- Carriage plate joining a level beam (left) to an upright arm (right) and carrying both belt drives. 300 a year; it accelerates at 22 m/s² along the beam and, when the beam brakes sideways, at 25 m/s², so mass counts.
- Datum (y back, z up): 20 mm ahead of the arm's rail; beam deck.
- Guide blocks, four M4 at 26 x 26: right at y 20, z 117/211; left at y 103/255, z 70/126.
- Gearboxes, four M5 on 62 mm circles, 30 mm hubs passing through: (115, 194) from the left, (233, 215) from the right. Each is centred in an 8 mm flange that lies against the plate and fits over the ends of two idler pins.
- 10 mm idler pins: (72, 165), (72, 223), (204, 172), (262, 172).
- Stop block, left, z 98: M6 at y 190/212, 6 mm dowel at 201.
- Arm's belt clamp: rises to z 116 across y 40 to 66, 4 mm into the plate; its buffer's lug hangs from z 137 at y 57.
- Terminal box: rests at z 252, M5 at y 88/163.
- Upper buffer's stop: rests at z 238, M5 at y 20, M4 for its lug at y 53/61.
- Switches, two M3 14 mm apart: left at y 151, z 115, its lead passing through the plate; right at y 73, z 102.
- Grease fitting, left: M5 at y 20, z 211.
- Arm's moment, in the plate's plane: 180 N m; across the plate, when the beam brakes sideways: 205 N m.

Everything that must stay square here, six guide blocks, two drives and four idler pins, mounts on one plate, so their positions come from one machining job and not from joints; only the gearboxes have a flange between, which the idler pins locate. 6061 keeps it light; steel would weigh nearly three times as much on an axis that accelerates hard.

Each gearbox sits, with its flange, on the face opposite its belt, with a 36 mm hole for the hub. Screws for blocks and gearboxes are sunk into the far face.

The thickness is 15 mm, which leaves a seat under the sunk heads and a long reamed bore for the idler pins. The belt clamp needs a notch, from y 39 to 69 and up to z 137. Above it the plate is still 101 mm high, so 180 N m makes only 180,000 / (15 × 101² / 6) = 7 MPa, small holes aside. The 205 N m across the plate count for more, as they twist this strip: 205,000 × 3.27 / (101 × 15²) = about 30 MPa of shear. 6061-T6 yields at some 140, so it holds.

It is milled from both sides on a vacuum table. Threads for lugs, upper stop and box go into the edges, in a jig.

The model, in FreeCAD:

```python
"""Y plate."""

import math
import FreeCAD as App
import Part
from FreeCAD import Vector

GUIDE_HOLES = 26
GEAR_CIRCLE = 62
HUB_WAY = 36
IDLER_D = 50
IDLER_X = -43
IDLER_Y = 29
IDLER_PIN_D = 10
BELT_LINE = IDLER_X - IDLER_D / 2
Y_RAIL_Z = (70, 126)
Y_BELT_Z = 147
STOP_SCREWS, STOP_DOWEL = (-17, 5), -6
Y_PLATE_T, Y_PLATE_L, Y_PLATE_Z, Y_PLATE_STEP = 15, 288, (50, 238, 252), 71
Y_GUIDES, Y_DRIVE_Y, DOG_Y = (103, 255), 233, 207
Z_GUIDE_Y, Z_GUIDES, Z_DRIVE = 20, (117, 211), (115, 194)
Y_DRIVE_Z, DOG_Z = Y_BELT_Z - BELT_LINE, sum(Y_RAIL_Z) / 2
Z_STOP_SCREW = 20
Z_PAD_Y = 57
LUG_SCREWS = 8
NOTCH_Y, NOTCH_Z, NOTCH_R = (39, 69), (92, 137), 3.5        # the lower belt anchor rises into it
SENSOR_L = 28
Y_SENSOR = (151, 115)
Z_SENSOR = (73, 102)
PX = Vector(1, 0, 0)
NX = Vector(-1, 0, 0)
PZ = Vector(0, 0, 1)
NZ = Vector(0, 0, -1)
PITCH = {2.5: 0.45, 3: 0.5, 4: 0.7, 5: 0.8, 6: 1, 8: 1.25, 10: 1.5, 12: 1.75, 16: 1.5, 25: 1.5, 32: 1.5, 40: 1.5}
CLEARANCE = {2.5: 2.9, 3: 3.4, 4: 4.5, 5: 5.5, 6: 6.6, 8: 9}
COUNTERBORE = {3: 6, 4: 8, 5: 10, 6: 11}
POINT = math.tan(math.radians(31))                  # of a 118 degree drill, a unit of radius


class Holes:
    def __init__(self, at, way, d, depth, through=True, kind="drilled", sink=None):
        self.at = [Vector(*p) for p in at]
        self.way = way
        self.d = d
        self.depth = depth
        self.through = through
        self.kind = kind
        self.sink = sink


def tapped(m, at, way, depth, through=False):
    return Holes(at, way, m, depth, through, "tapped")


def passage(m, at, way, depth, sunk=0):
    return Holes(at, way, CLEARANCE[m], depth, sink=(COUNTERBORE[m], sunk) if sunk else None)


def reamed(d, at, way, depth):
    return Holes(at, way, d, depth, kind="reamed")


def core_of(holes):
    """Diameter and full depth of the drilled hole."""
    if holes.kind != "tapped":
        return holes.d, holes.depth
    return holes.d - PITCH[holes.d], holes.depth + 2 * PITCH[holes.d]


def drill(shape, *patterns):
    for holes in patterns:
        way = holes.way
        for at in holes.at:
            shape = shape.cut(Part.makeCylinder(holes.d / 2, holes.depth, at, way))
            if holes.sink:
                shape = shape.cut(Part.makeCylinder(holes.sink[0] / 2, holes.sink[1], at, way))
            if holes.kind == "reamed":
                shape = shape.cut(Part.makeCone(holes.d / 2 + 0.3, holes.d / 2, 0.3, at, way))
            if not holes.through:
                d, depth = core_of(holes)
                shape = shape.cut(Part.makeCylinder(d / 2, depth, at, way))
                shape = shape.cut(Part.makeCone(d / 2, 0, d / 2 * POINT, at + way * depth, way))
    return shape


def nearest(edges, *points):
    return [min(edges, key=lambda e: (e.CenterOfMass - Vector(Y_PLATE_T / 2, y, z)).Length) for y, z in points]


def span(size, middle=0):
    return middle - size / 2, middle + size / 2


def square(size, u=0, v=0):
    return [(a, b) for a in span(size, u) for b in span(size, v)]


def bolt_circle(d, u=0, v=0):
    return square(d / math.sqrt(2), u, v)


IDLERS = [(IDLER_X, y) for y in span(2 * IDLER_Y)]
LUG_SCREWS_AT, BOX_SCREWS_Y = [(Y_PLATE_T / 2, y) for y in span(LUG_SCREWS, Z_PAD_Y)], (17, 92)


def from_left(places):
    return [(0, y, z) for y, z in places]


def from_right(places):
    return [(Y_PLATE_T, y, z) for y, z in places]


Y_PLATE_HOLES = {
    "Z blocks": passage(4, from_left([at for z in Z_GUIDES for at in square(GUIDE_HOLES, Z_GUIDE_Y, z)]), PX, Y_PLATE_T, 7.5),
    "Y blocks": passage(4, from_right([at for y in Y_GUIDES for z in Y_RAIL_Z for at in square(GUIDE_HOLES, y, z)]), NX, Y_PLATE_T, 7.5),
    "Z gearbox": passage(5, from_right(bolt_circle(GEAR_CIRCLE, *Z_DRIVE)), NX, Y_PLATE_T, 5.5),
    "Y gearbox": passage(5, from_left(bolt_circle(GEAR_CIRCLE, Y_DRIVE_Y, Y_DRIVE_Z)), PX, Y_PLATE_T, 5.5),
    "Z idlers": reamed(IDLER_PIN_D, from_right([(Z_DRIVE[0] + u, Z_DRIVE[1] + v) for u, v in IDLERS]), NX, Y_PLATE_T),
    "Y idlers": reamed(IDLER_PIN_D, from_left([(Y_DRIVE_Y + v, Y_DRIVE_Z + u) for u, v in IDLERS]), PX, Y_PLATE_T),
    "dog": tapped(6, from_right([(DOG_Y + y, DOG_Z) for y in STOP_SCREWS]), NX, Y_PLATE_T, True),
    "dog dowel": reamed(6, from_right([(DOG_Y + STOP_DOWEL, DOG_Z)]), NX, Y_PLATE_T),
    "sensors": tapped(3, from_right([(y, Y_SENSOR[1]) for y in span(SENSOR_L / 2, Y_SENSOR[0])] + [(Z_SENSOR[0], z) for z in span(SENSOR_L / 2, Z_SENSOR[1])]), NX, Y_PLATE_T, True),
    "lead way": Holes(from_right([Y_SENSOR]), NX, 4.5, Y_PLATE_T),
    "grease way": tapped(5, from_left([(Z_GUIDE_Y, Z_GUIDES[1])]), PX, Y_PLATE_T, True),
    "Z stop": tapped(5, [(Y_PLATE_T / 2, Z_STOP_SCREW, Y_PLATE_Z[1])], NZ, 9),
    "upper lug": tapped(4, [(x, y, Y_PLATE_Z[1]) for x, y in LUG_SCREWS_AT], NZ, 9),
    "lower lug": tapped(4, [(x, y, NOTCH_Z[1]) for x, y in LUG_SCREWS_AT], PZ, 10),
    "box": tapped(5, [(Y_PLATE_T / 2, Y_PLATE_STEP + y, Y_PLATE_Z[2]) for y in BOX_SCREWS_Y], NZ, 11),
}

(low, step, high), (front, back), (tongue, roof) = Y_PLATE_Z, NOTCH_Y, NOTCH_Z
outline = [(0, tongue), (front, tongue), (front, roof), (back, roof), (back, low), (Y_PLATE_L, low), (Y_PLATE_L, high),
           (Y_PLATE_STEP + 6, high), (Y_PLATE_STEP + 6, step), (0, step)]
profile = Part.Face(Part.makePolygon([Vector(0, y, z) for y, z in outline + outline[:1]]))
plate = profile.extrude(Vector(Y_PLATE_T, 0, 0))
plate = plate.makeFillet(7, nearest(plate.Edges, (Y_PLATE_STEP + 6, step), (Y_PLATE_L, high)))
plate = plate.makeFillet(NOTCH_R, nearest(plate.Edges, (front, roof), (back, roof)))
plate = plate.makeChamfer(2, nearest(plate.Edges, (0, tongue), (back, low), (0, step), (Y_PLATE_L, low)))
for y, z in (Z_DRIVE, (Y_DRIVE_Y, Y_DRIVE_Z)):
    plate = plate.cut(Part.makeCylinder(HUB_WAY / 2, Y_PLATE_T, Vector(0, y, z), PX))
plate = drill(plate, *Y_PLATE_HOLES.values())

result = plate.removeSplitter()
Part.show(result)
```
